- In a paint spray gun, a lip seal round the needle must stay pressed against its washer while the needle draws back. This part passes a spring's push to the seal.
- Datum: the seal's rear face.
- Seal: PTFE, 3 mm inside, 5.9 mm outside.
- Needle: 2.96 mm in diameter, sliding 3.5 mm through the part. It must not be scored or steered.
- Housing: a 5.9 mm bore that ends in a flat shoulder 7.84 mm behind the datum.
- Spring: 4.1 mm inside, 5.5 mm outside, 6.6 mm free, 7.6 N/mm. It stands on the shoulder and should press with 5 to 6 N.
- Traces of paint and thinner may get past the seal.
- Quantity: 8,000 a year.

The spring gives 5.8 N when squeezed by 0.76 mm, to 5.84 mm. The room is 7.84 mm, so the follower is 2 mm long.

It is a plain ring turned and parted off from brass C360, which is softer than the needle and resists thinner. The outside is 5.8 mm, 0.1 mm smaller than the housing bore, so the ring slides and stays square. The 3.4 mm hole leaves 0.22 mm all round the needle. The ring therefore never guides the needle; that is left to the seal. Its flat face, 1.2 mm wide, covers most of the seal's back and also gives the spring's end coil a full seat.

CAD program (FreeCAD, mm):

```python
"""Packing follower. Its spring keeps the packing on its washer as the needle draws back."""

import FreeCAD as App
import Part
from FreeCAD import Vector

NEEDLE_HOLE = 3.4
PACKING_D = 5.9
FOLLOWER_L = 2

inner = NEEDLE_HOLE
outer = PACKING_D - 0.1
length = FOLLOWER_L

result = Part.makeCylinder(outer / 2, length).cut(Part.makeCylinder(inner / 2, length))
Part.show(result)
```
